Line and neutral of a 230 V industrial plug each need a contact pin that carries 32 A for hours from a 6 mm² flexible core, which ends in a ferrule, into the socket; that makes 40,000 pins a year. Measured from the foot of the plug's shroud, the pin is 6 mm across and ends 44.5 mm ahead; behind that datum it passes a 6.15 mm hole 8 mm deep, and a plate from 10 to 12.5 mm behind must stop it from being pushed back and from turning, with a round-ended slot 12.9 mm long, pointing outward from the plug's axis, and 8.8 mm wide. Further back there is room within 14 mm diameter round the pin's axis, and an electrician must be able to change the cord with hand tools from the side, once the plug's body is off; the cord's pull is held elsewhere, and the plug works in damp air at −30 to +50 °C.

Contact, stop and terminal can be one piece of brass, with no joint to heat up between them. The core is screwed in rather than crimped, so the brass needn't be ductile. I take free-cutting C360, turned from bar and nickel plated against corrosion. The 6 mm shank is the smallest section and carries 32/28.3 = 1.1 A/mm².

A round collar, 12.5 mm across and 2 mm thick, fills the space between the hole's end and the plate. It is wider than the 8.8 mm slot, so the pin can't be pushed back. Behind it, two flats 8.5 mm apart fit the slot and keep the terminal screws facing outward, where a tool reaches them.

The core enters a 5 mm bore, 13 mm deep. Two M4 screws, 6 mm apart, press it against the far wall. The barrel keeps its full 12.5 mm in their direction, which leaves 3.75 mm of wall, or five turns of thread. A 2 mm radius at the tip leads the pin into the socket.

The part in build123d (millimetres):

```python
"""Plug pin."""

from math import radians, tan
from build123d import *

GUARD_NECK = (2.8, 2)
GUARD_HEAD = (3.8, 1.5)
RING_STEP = 1.4
LEAD_IN = 1.1
LEAD_ANGLE = 15
PLUG_PIN_D = 6
PLUG_TIP = 44.5
SEAT_Z, CARRIER_Z, CLAMPS_Z, STUD_Z, STUD_D, STUD_FLATS, STUD_BORE, STUD_DEEP = -8, -10, (-20, -26), -29.5, 12.5, 8.5, 5, 13
BASE = (Align.CENTER, Align.CENTER, Align.MIN)
CUT = Mode.SUBTRACT
CENTRE = [(0, 0)]


def rounds(places, d, z0, z1, taper=0, mode=Mode.ADD, frame=Pos()):
    """Posts or holes, d across at z0, that narrow toward z1."""
    length = abs(z1 - z0)
    with Locations([frame * Pos(x, y, z0) * Rot(180 * (z1 < z0), 0, 0) for x, y in places]):
        if taper:
            Cone(d / 2, d / 2 - length * tan(radians(taper)), length, align=BASE, mode=mode)
        else:
            Cylinder(d / 2, length, align=BASE, mode=mode)


def pads(places, w, h, z0, z1, taper=0, mode=Mode.ADD):
    """The same, rectangular."""
    with BuildSketch([Plane((x, y, z0), x_dir=(1, 0, 0), z_dir=(0, 0, z1 - z0)) for x, y in places]) as plan:
        Rectangle(w, h)
    for face in plan.sketch.faces():
        extrude(face, abs(z1 - z0), taper=taper, mode=mode)


def turned(*profile, mode=Mode.ADD):
    """A profile of (radius, z) revolved about Z."""
    with BuildSketch(Plane.XZ) as half:
        Polygon(*profile, align=None)
    revolve(half.sketch, Axis.Z, mode=mode)


def pin(d, tip, seat, collar, collar_end, barrel, end, bore, deep, step=0, guarded=False):
    """A contact pin: rounded tip, shank, collar, and a barrel drilled for the wire. The guarded tip and the step serve other pins, not this one."""
    with BuildPart() as part:
        rounds(CENTRE, d, seat, tip - LEAD_IN * guarded)
        if guarded:
            rounds(CENTRE, d, tip - LEAD_IN, tip, LEAD_ANGLE)  # tapered end, on other pins only
            add(guard_stud().moved(Pos(0, 0, tip)))
        else:
            fillet(part.edges().sort_by(Axis.Z)[-1], d / 3)
        if step:  # wider step in front of the collar, on other pins only
            rounds(CENTRE, d + RING_STEP, seat, seat + step)
        rounds(CENTRE, collar, seat, collar_end)
        rounds(CENTRE, barrel, collar_end, end)
        chamfer(part.edges().sort_by(Axis.Z)[0], 0.3)
        turned((0, end), (bore / 2, end), (bore / 2, end + deep), (0, end + deep + 0.3 * bore), mode=CUT)
    return part.part


def guard_stud():
    with BuildPart() as part:
        rounds(CENTRE, GUARD_NECK[0], 0, GUARD_NECK[1])
        rounds(CENTRE, GUARD_HEAD[0], GUARD_NECK[1], GUARD_NECK[1] + GUARD_HEAD[1])
    return part.part


def plug_pin_sizes(d):
    return d, PLUG_TIP, SEAT_Z, STUD_D, CARRIER_Z, STUD_D, STUD_Z, STUD_BORE, STUD_DEEP


d = PLUG_PIN_D

with BuildPart() as part:
    add(pin(*plug_pin_sizes(d)))
    pads([(0, s * STUD_FLATS) for s in (-1, 1)], STUD_D, STUD_FLATS, CARRIER_Z, STUD_Z, mode=CUT)  # flats key it in the plate's slot
    rounds([(0, z) for z in CLAMPS_Z], 4, 0, STUD_D, mode=CUT, frame=Plane.YZ.location)  # M4 through one wall: two screws press the core on the other

result = part.part
```
